- In a breaker's trip mechanism, a cradle and a latch swing on separate 4 mm pins. Both are steel plates 2 mm thick, and the edge of one bears on the edge of the other. Their pin holes are 4.1 mm, and the edges meet 25.5 mm from the cradle's pin and 7.9 mm from the latch's.
- Each must stay midway between two frame plates whose inner faces are 28.5 mm apart. One of these parts sits on the pin at each side of each plate.
- The two edges must always overlap by at least 1.5 mm of their 2 mm thickness.
- Cradle and latch must still swing freely, by 14.5° and 10.5°.
- A coil spring passes the cradle's pin, 3.3 mm from the pin's axis.
- The part carries only slight side thrust. It is greased and works indoors.
- 240,000 a year, four in each breaker.

Each side has (28.5 − 2) / 2 = 13.25 mm to fill. A plain tube on the pin does it, cut from drawn brass, which needs no plating.

I make it 14.15 mm long and have it pressed 1 mm into its plate, so that a plate's two sleeves meet in the middle of its thickness. Together they take up 28.3 mm of the 28.5 mm, so a plate can wander 0.1 mm either way and is never clamped. If cradle and latch wander in opposite directions they are 0.2 mm out of line.

The press fit is there to keep the plates square to their pins. Loose sleeves, 13.05 mm long to leave a plate 0.2 mm either way, would not. A 4.1 mm hole in a 2 mm plate lets it lean by 0.1 / 2 = 0.05, nearly 3°, and such sleeves leave room for that. The latch's edge could then stray 0.2 + 0.05 × (7.9 − 2.6) = 0.46 mm. The cradle's edge could stray 0.2 + 0.05 × (25.5 − 2.6) = 1.35 mm the other way, and then only 0.19 mm would overlap.

Pressed in, a pair guides its plate like one tube 28.3 mm long with a 4.1 mm bore. The edges are then at most 0.2 + 0.1 / 28.3 × (25.5 + 7.9) = 0.32 mm out of line, and 1.68 mm overlap. The 0.18 mm to spare is for the pressing, which is done over one mandrel and must keep both plates square to their sleeves within 0.18 / (25.5 + 7.9) = 0.005, or 0.3°.

For this I ask the designer of the cradle and the latch to open their 4.1 mm holes to 5.17 mm, 0.03 mm under the sleeve's outside. The sleeves' bore then takes the hole's place on the pin, and with it the plate's load. I reckon some 500 N there from the breaker's springs, or 500 / (4 × 2) = 63 MPa, which is far below the yield of hard-drawn brass.

The bore is 4.1 mm. The press closes it by about 0.03 mm inside the plate, and it still turns freely on a 4 mm pin. The wall is 0.55 mm, which is enough because the plate's hole backs it where the load is. It makes the outside 5.2 mm, so the tube stays 0.7 mm clear of the spring beside the cradle's pin. A wall above 1.25 mm would rub there.

All four places take the same piece, either way round.

The model, in CadQuery:

```python
"""Sleeve."""

import cadquery as cq

FIT = 0.1
SHELL = 14.25
PIN_D = 4
CRADLE_T = 2
SLEEVE_WALL = 0.55

d = PIN_D + FIT + 2 * SLEEVE_WALL  # 0.03 tight in the plate's hole
length = SHELL - FIT  # from the middle of the plate's thickness
bore = PIN_D + FIT
start = -CRADLE_T / 2 - FIT  # z = 0 lies 0.1 outside the plate's face

result = cq.Workplane("XY", origin=(0, 0, start)).circle(d / 2).circle(bore / 2).extrude(length)
```
